A take-out robot's beam stands above its foot on a pair of side members, and this is one of them, needed 600 times a year. With y along the beam from the column's middle and z up from the foot's underside, the foot's top lies at z 18 and reaches 200 mm either way, the underside of the beam's seat lies at z 231 from y -620 to 160, two 8 mm cross plates are centred at y ±138, and an 8 mm sloping plate rises outward at 22.5 degrees from y -147, z 44; this piece ties them all together. The carriage's weight, its quick stops and its arms starting upward bend each of the pair downward with up to 1.3 kN m at y -150, in a warm shop with some oil mist.

All the load lies in the plate's own plane, so a flat 10 mm plate of S235, laser-cut and welded in, does the work without a bend.

The column part is 300 mm long. That leaves 8 mm outside each cross plate, a ledge for its fillet weld. From there the plate runs out under the seat to y -600. Its lower edge rises at 22.5 degrees, parallel to the sloping plate and about 5 mm outside it, again for the weld. The depth falls with the bending moment and ends in a toe of under 5 mm.

The deepest bending is at y -150, where the plate is 191 mm high: 1,300,000 / (10 x 191² / 6) = 21 MPa, even without help from the seat. The inward corner there is rounded at 15 mm, because a sharp one would gather stress just where the moment peaks.

The plate is powder coated with the finished base. At 750 mm it is too long for the tumbler, so its edges are broken by hand.

CAD program (FreeCAD, mm):

```python
"""Base side."""

import math
import FreeCAD as App
import Part
from FreeCAD import Vector

FOOT_T = 18  # faced after welding
COLUMN_LENGTH, COLUMN_SIDE = 300, 10
GUSSET_START, GUSSET_ANGLE, GUSSET_END = 40, 22.5, -600
SADDLE_T = 17  # faced after welding
BEAM_Z = 248
SADDLE_Z = BEAM_Z - SADDLE_T

half = COLUMN_LENGTH / 2
toe = GUSSET_START + (-GUSSET_END - half) * math.tan(math.radians(GUSSET_ANGLE))

corners = [(half, FOOT_T), (half, SADDLE_Z), (GUSSET_END, SADDLE_Z), (GUSSET_END, toe), (-half, GUSSET_START), (-half, FOOT_T)]
points = [Vector(-COLUMN_SIDE / 2, y, z) for y, z in corners]
side = Part.Face(Part.makePolygon(points + points[:1])).extrude(Vector(COLUMN_SIDE, 0, 0))

# The corner between column and gusset
corner = Vector(0, -half, GUSSET_START)
side = side.makeFillet(15, [e for e in side.Edges if e.CenterOfMass.distanceToPoint(corner) < 0.01])

result = side
Part.show(result)
```
